This is the handle of a cabinet lock. It lies shut in a pocket, swings out 34° on a 4 mm pin, then turns a spindle.

From the pin, x forward and z up: the spindle's ears are 17.2 mm over their outer faces; its 24 mm flange lies at x=-6. The pocket is 27.4 mm wide at its mouth (x=5.5) and ends at z=-132. Its floor (x=-4) has an opening 22.8 mm wide, z=-119.3 to -85.3.

A key core, two 15 mm lobes 9.5 mm apart and 32 mm long, sits upright at z=-100, face at x=10. Its lug, reaching 7.7 mm left of the middle, spans x=-13.5 to -4.2. A hook 8 mm wide and 4.1 mm thick holds the shut handle: rear face x=-14.9, top z=-114.8.

Behind the core's lower lobe a key cam turns 60°: its flange is 13 mm across and 1.3 mm thick, its hub 9.5 mm, and its tooth, 24° wide, reaches 8.7 mm from its axis. A torsion spring, 7.6 mm over its coil, sits on the pin between the ears and pushes the handle out. A 4 x 2 mm magnet for the lock's sensor sits in the handle's rear face, x=-25.5, 5.5 mm right of the middle at z=-93.3.

Hands pull 150 N outward anywhere and turn the spindle with up to 14 N·m. Yearly need: 10,000, indoors.

The core needs a close, deep seat and the hinge takes high local loads, so I choose zinc. Die casting gives the ribbed shell directly. Only the core's cavity, its lug's relief and the pin hole are machined, and powder coat finishes it.

The bar is 26.4 mm wide, 0.5 mm less than the pocket on each side, and hollowed from behind in ribbed cells. Its end lies on the housing's front and gives the fingers a hold.

A barrel reaches back through the floor's opening. The cavity is cast 13.7 mm across and milled to 15.15 mm. Under the barrel a tab has a 5 mm gap in front for the hook, and a sloped rear that pushes the hook aside on shutting.

At full lift a heel meets the flange. It bears only from 7 mm above the pin and stands 0.4 mm clear nearer to it, where a speck of powder would cost the most angle.

The model, in CadQuery:

```python
"""Lever."""

import cadquery as cq
from math import cos, radians, sin, sqrt, tan

FRONT = 28.5
DRAFT = 1
FINE_DRAFT = 0.5
PIVOT_X, PIVOT_Z = 23, 148.3
POCKET_END = 16.3
RIB = 1.5
PLAY = 0.2
LIFT = 34
LEVER_W, LEVER_TOP_W, LEVER_WALL, HEAD_DROP, LEVER_TILT = 26.4, 19.5, 1.6, 1.4, 0.6
RIM, LEVER_EDGE, LEVER_CROWN, LEVER_UNDER = FRONT - PIVOT_X, 8, 8.8, -2
BAR_L, LEVER_L, TIP_R = 129, 142, 6
UNDERSIDE = [(-2, -13), (0, -19), (-2.8, -36), (-2.8, -47), (-0.7, -48), (-0.7, -60), (-1.7, -62), (-1.7, -BAR_L)]
BALL_R, BALL_BACK, HEEL, FORK_W, FORK_TOP, CEILING = 11.8, -5, 6, 17.7, 5.2, 6.5
HEEL_FROM, HEEL_RELIEF = 7, 0.4  # the heel bears only this far above the pin; nearer, it stands clear of the spindle
CELLS = [(-34, -16.5, 2, 4), (-51, -35.5, 2, 2.6), (-68, -52.5, 2, 2.2), (-84.5, -69.5, 1, LEVER_WALL), (-125, -112.5, 1, LEVER_WALL)]  # ends, cells across, web
CORE_DROP, CORE_FACE, BEZEL_W = 100, 10, 18.8
LOBE_D = 15
LOBE_PITCH = 9.5
CORE_L = 32
LUG_X = (-13.5, -4.2)
LUG_Z = (-0.5, 2)
RELIEF_D, RELIEF_X, RELIEF_L, RELIEF_AT = 12, LUG_X[1] + 0.15, 10, (-2.2, sum(LUG_Z) / 2)  # milled into the cavity's waist for the lug
CAVITY_D = LOBE_D + 0.15
PLUG_DROP, CORE_BACK = CORE_DROP + LOBE_PITCH / 2, CORE_FACE - CORE_L
BARREL_W, BARREL_L, BARREL_END, CHEEK_END, STEP_R, STEP_L = 21.2, 28.6, -25.5, -9, 8.4, 2.4
TAB_W, TAB_DROP, TAB_X, TAB_GAP, TAB_ROOT = 8, 117, -15.5, 5, 114.2
MAGNET_D, MAGNET_T, MAGNET_AT = 4, 2, (5.5, -93.3)
PIN_D = 4
PIN_BOSS_R = 3.5
KEY_TURN = 60
HUB_D = 9.5
HUB_FLANGE_D = 13
HUB_FLANGE_T = 1.3
TOOTH_R = 8.7
TOOTH_ANGLE = 24
EAR_R = 4.8


def slope(degrees):
    return tan(radians(degrees))


def depth(x, z=0):
    """A workplane parallel to the door; its axes are y and z."""
    return cq.Workplane("YZ", origin=(x, 0, z))


def core(x):
    return depth(x, -CORE_DROP)


def plug(x):
    return depth(x, -PLUG_DROP)


def strip(plane, width, z0, z1, radius=0, y=0):
    """Draws an upright rectangle, with rounded corners if a radius is given."""
    wire = cq.Workplane("XY").rect(width, z1 - z0).val()
    if radius:
        wire = wire.fillet2D(radius, wire.Vertices())
    place = plane.center(y, (z0 + z1) / 2).plane.location
    return plane.newObject([wire.moved(place)]).toPending()


def sector(plane, radius, middle, angle):
    """Draws a slice of a disc about the origin; middle is measured anticlockwise from straight up."""
    turns = [radians(middle + k * angle / 2) for k in (-1, 0, 1)]
    a, b, c = [(-radius * sin(t), radius * cos(t)) for t in turns]
    return plane.lineTo(*a).threePointArc(b, c).close()


def drafted(sketch, amount, taper):
    """Extrudes one outline with draft; a positive taper narrows it."""
    wire = sketch.vals()[-1]
    end = wire.offset2D(-abs(amount) * slope(taper), "intersection")[0]
    end = end.translate(sketch.plane.zDir * amount)
    return cq.Workplane(obj=cq.Solid.makeLoft([wire, end]))


def drafted_disc(plane, radius, amount, taper):
    """Extrudes a disc about the plane's origin with draft; a positive taper narrows it."""
    end_radius = radius - abs(amount) * slope(taper)
    return cq.Workplane(
        obj=cq.Solid.makeCone(radius, end_radius, abs(amount), plane.plane.origin, plane.plane.zDir * amount)
    )


half, top, rear = LEVER_W / 2, LEVER_TOP_W / 2, min(x for x, _ in UNDERSIDE)
lifted = cq.Plane.named("YZ").rotated((LIFT, 0, 0))  # parallel to the door when the lever is out

# Crowned bar with a round head
foot = half - (RIM - rear) * slope(DRAFT)
bar = (
    cq.Workplane("XY", origin=(0, 0, -HEAD_DROP))
    .moveTo(LEVER_EDGE, top)
    .lineTo(RIM, half)
    .lineTo(rear, foot)
    .lineTo(rear, -foot)
    .lineTo(RIM, -half)
    .lineTo(LEVER_EDGE, -top)
    .threePointArc((LEVER_CROWN, 0), (LEVER_EDGE, top))
    .close()
    .extrude(HEAD_DROP - LEVER_L)
)
rise = LEVER_CROWN - LEVER_EDGE
crown_r = (top**2 + rise**2) / (2 * rise)
head = (
    cq.Workplane("XY", origin=(0, 0, -HEAD_DROP))
    .moveTo(rear, 0)
    .lineTo(rear, foot)
    .lineTo(RIM, half)
    .lineTo(LEVER_EDGE, top)
    .threePointArc((LEVER_CROWN - crown_r + sqrt(crown_r**2 - (top / 2) ** 2), top / 2), (LEVER_CROWN, 0))
    .close()
    .revolve(180, (0, 0, 0), (1, 0, 0))
)
bar = bar.union(head)

# Finger tip, which lies on the housing's rim
bar = bar.cut(
    cq.Workplane("XZ")
    .polyline([(rear, 2.2 - BAR_L), (RIM, -BAR_L), (RIM, -LEVER_L), (rear, -LEVER_L)])
    .close()
    .extrude(half + 1, both=True)
)
tip_h = LEVER_CROWN - RIM + 0.2
tip = drafted(strip(depth(RIM), LEVER_TOP_W, 0.1 - LEVER_L, 0, TIP_R), tip_h, 2 * DRAFT)
bar = bar.cut(drafted(strip(depth(RIM), LEVER_W + 2, -LEVER_L - 1, -BAR_L), tip_h, -2 * DRAFT).cut(tip))

for z0, z1, count, web in CELLS:
    pitch = (LEVER_W - web) / count
    for k in range(count):
        cell = strip(depth(rear), pitch - web, z0, z1, 3, y=(k - (count - 1) / 2) * pitch)
        bar = bar.cut(drafted(cell, CEILING - rear, 2.5 * DRAFT).faces(">X").edges().chamfer(1.6))

# The bar falls toward its head
lever = bar.rotate((RIM, 0, POCKET_END - PIVOT_Z), (RIM, 1, POCKET_END - PIVOT_Z), -LEVER_TILT)
lever = lever.cut(
    cq.Workplane("XZ")
    .polyline([(LEVER_UNDER, half), *UNDERSIDE, (rear - 3, -BAR_L), (rear - 3, half)])
    .close()
    .extrude(half + 1, both=True)
    .cut(cq.Workplane("XZ").circle(PIN_BOSS_R).extrude(half + 2, both=True))  # leaves a wall round the pin
)

# Ball round the pin, the heel that ends the lift, and room to turn over the housing's rim
lever = lever.union(
    cq.Workplane("YZ")
    .sphere(BALL_R)
    .intersect(depth(BALL_BACK).rect(3 * BALL_R, 3 * BALL_R).extrude(LEVER_UNDER - BALL_BACK))
)
lever = lever.cut(cq.Workplane(lifted).workplane(offset=-HEEL).rect(4 * BALL_R, 4 * BALL_R).extrude(-2 * BALL_R))
lever = lever.cut(
    strip(cq.Workplane(lifted).workplane(offset=-HEEL), LEVER_W, -BALL_R, HEEL_FROM).extrude(HEEL_RELIEF)
)
lever = lever.cut(
    strip(cq.Workplane(lifted).workplane(offset=RIM + 0.5), LEVER_W + 4, -LEVER_W, 0)
    .extrude(-RIM - HEEL)
    .cut(cq.Workplane(lifted).circle(half + 0.15).extrude(LEVER_W, both=True))
)

# Room for the spindle's ears and the spring
room = drafted(strip(depth(BALL_BACK), FORK_W, -EAR_R - 0.4, half), FORK_TOP - BALL_BACK, 1.5 * DRAFT)
room = room.union(
    drafted(strip(depth(BALL_BACK), FORK_W - 4, CELLS[0][1] + RIB, 0), FORK_TOP - BALL_BACK, 1.5 * DRAFT)
)
room = room.cut(
    cq.Workplane("XY", origin=(0, 0, EAR_R + 0.3))
    .rect(3 * LEVER_W, 3 * LEVER_W)
    .extrude(LEVER_W)
    .rotate((0, 0, 0), (0, 1, 0), LIFT + 1)
)
lever = lever.cut(room)

# Barrel for the core, with the locking tab under it
root = CEILING + 0.3
lever = lever.union(drafted(core(root).slot2D(BARREL_L, BARREL_W, 90), BARREL_END - root, DRAFT))
lever = lever.union(drafted(core(0).rect(BARREL_W + 1, LOBE_PITCH - 2.5), CHEEK_END, DRAFT))
lever = lever.cut(
    drafted(sector(plug(BARREL_END), BARREL_W, 180, 150), STEP_L, DRAFT)
    .cut(drafted_disc(plug(BARREL_END), STEP_R, STEP_L, -DRAFT))
)
tab = strip(depth(root), TAB_W + PLAY, -TAB_DROP - (root - TAB_X) * slope(DRAFT), -PLUG_DROP, 0.9)
lever = lever.union(drafted(tab, BARREL_END - root, DRAFT))
lever = lever.cut(
    cq.Workplane("XZ")
    .polyline([
        (TAB_X - 0.8, -TAB_DROP - 0.1),
        (CORE_BACK, -TAB_ROOT - 0.4),
        (BARREL_END, 1.8 - TAB_ROOT),
        (BARREL_END, -TAB_DROP - 1),
        (TAB_X - 0.8, -TAB_DROP - 1),
    ])
    .close()
    .extrude(BARREL_W, both=True)
)
lever = lever.union(
    drafted(core(CEILING + 1).slot2D(BEZEL_W + LOBE_PITCH, BEZEL_W, 90), CORE_FACE - CEILING - 1, 8)
)
lever = lever.cut(drafted(core(CORE_FACE).slot2D(LOBE_D + 1 + LOBE_PITCH, LOBE_D + 1, 90), -1.6, 4 * DRAFT))
for z in (LOBE_PITCH / 2, -LOBE_PITCH / 2):  # SFIC cavity
    lever = lever.cut(core(CORE_BACK).center(0, z).circle(CAVITY_D / 2).extrude(CORE_L))

# Seat of the key cam, whose tooth ends the key's turn
seat_t = HUB_FLANGE_T + PLAY
lever = lever.cut(drafted_disc(plug(CORE_BACK), HUB_FLANGE_D / 2 + PLAY, -seat_t, 1.5 * DRAFT))
lever = lever.cut(
    drafted(sector(plug(CORE_BACK), TOOTH_R + PLAY, 0, KEY_TURN + TOOTH_ANGLE), -seat_t, 1.5 * DRAFT)
)
lever = lever.cut(drafted_disc(plug(CORE_BACK), HUB_D / 2 + PLAY, BARREL_END - CORE_BACK, 1.5 * DRAFT))
lever = lever.cut(depth(BARREL_END).center(*MAGNET_AT).circle((MAGNET_D + 0.1) / 2).extrude(MAGNET_T))

# The gap in front of the tab, where the hook stands
gap = strip(
    cq.Workplane("XZ", origin=(0, -TAB_W / 2 - 0.5, 0)),
    TAB_GAP, -TAB_DROP - 4, -TAB_ROOT - 0.1, 0.5, y=TAB_X + TAB_GAP / 2,
)
lever = lever.cut(drafted(gap, -TAB_W - 1, -FINE_DRAFT))

lever = lever.cut(core(RELIEF_X).center(*RELIEF_AT).circle(RELIEF_D / 2).extrude(-RELIEF_L))
lever = lever.cut(cq.Workplane("XZ").circle(PIN_D / 2).extrude(half + 1, both=True))

result = lever
```
